A 55 mm deep band of 3 mm steel arches over a mower's chassis, and needs a wall along its front edge and another along its rear edge to stiffen it and carry the cage's tubes; 400 walls a year. From the centre plane and the chassis' top edge, the band's outer corners lie 323 mm out up to 57 mm high, 413 mm out from 240 to 415 mm, and 308 mm out at 512 mm, bent with 8 mm inside radius. Tubes of 25.4 mm butt on the front wall at 163 mm out and 496 up and at 398 out and 268 up, and on the rear wall at 135 out and 496 up and at 396 out and 258 up, while a fuel tank 524 mm wide, with a 574 mm rim 376 mm up and its top at 452 mm, passes through and is already in place when the arch is lowered over it. Two eyes on the band share in lifting the 505 kg machine.

The band alone is thin and would flex wherever a tube pushed on it. With a wall at each edge it becomes a channel 55 mm deep. Each wall is one laser-cut piece of 3 mm S235, fitted inside the band and welded to it, so the band's outer surface stays smooth.

The outer edge follows the band's inner face, bends included. The inner edge leaves a strip 31 mm wide at the feet, 44 mm where the arch is widest and 39 mm across the top. Those widths give all the tubes a seat, in the front and in the rear positions, so one shape serves both walls.

The opening clears the tank's top by 18 mm. Its corners are rounded by 30 and 40 mm, so that lifting loads do not gather in a sharp notch. The feet end at the chassis' top edge, because below it the band lies directly on the chassis wall. They stand 578 mm apart, which lets the arch down over the tank's rim with 2 mm to spare on each side.

CAD program (FreeCAD, mm):

```python
"""Arch face. x = 0 is the centre plane, and z = 0 is the ground, 350 below the chassis' top edge."""

import math
import FreeCAD as App
import Part
from FreeCAD import Vector

SHEET = 3.04
TUB_X = 320
TUB_TOP = 350
ARCH_R = 8
ARCH = [(TUB_X + SHEET, 310), (TUB_X + SHEET, 407), (413, 590), (413, 765), (308, 862)]
ARCH_OPENING = [(289, TUB_TOP), (289, 420, 40), (366, 596, 40), (366, 746, 30), (288, 820, 30)]
Y = Vector(0, 1, 0)


def outline(points):
    """A face from its corners (x, z), or (x, z, radius) where a corner is round."""
    corners, ends, edges = [Vector(p[0], 0, p[1]) for p in points], [], []
    arcs = []
    for k, (point, here) in enumerate(zip(points, corners)):
        back = (corners[k - 1] - here).normalize()
        on = (corners[(k + 1) % len(points)] - here).normalize()
        r = point[2] if len(point) > 2 else 0
        if r:
            half = back.getAngle(on) / 2
            start, end = here + back * (r / math.tan(half)), here + on * (r / math.tan(half))
            middle = here + (back + on).normalize() * (r / math.sin(half) - r)
            arcs.append(Part.Arc(start, middle, end).toShape())
            ends.append((start, end))
        else:
            arcs.append(None)
            ends.append((here, here))
    for arc, a, b in zip(arcs, ends, ends[1:] + ends[:1]):
        if arc:
            edges.append(arc)
        if (a[1] - b[0]).Length > 1e-6:
            edges.append(Part.LineSegment(a[1], b[0]).toShape())
    return Part.Face(Part.Wire(edges))


def arch_inside():
    """The corners (x, z, radius) of the arch sheet's inner face, from the tub up to the top."""
    corners = [Vector(x, 0, z) for x, z in ARCH + [(-ARCH[-1][0], ARCH[-1][1])]]
    lefts = [(b - a).cross(Y).normalize() for a, b in zip(corners, corners[1:])]
    points = []
    for here, a, b in zip(corners[1:], lefts, lefts[1:]):
        there = here + (a + b) * (SHEET / (1 + a.dot(b)))
        # the lowest bend turns outwards, so its inner face has the larger radius
        r = ARCH_R if a.cross(b).y < 0 else ARCH_R + SHEET
        points.append((there.x, there.z, r))
    return points


outer = [(TUB_X, TUB_TOP)] + arch_inside()
face = outline(outer + [(-p[0], *p[1:]) for p in outer[::-1] + ARCH_OPENING] + ARCH_OPENING[::-1])

result = face.extrude(Vector(0, SHEET, 0))
Part.show(result)
```
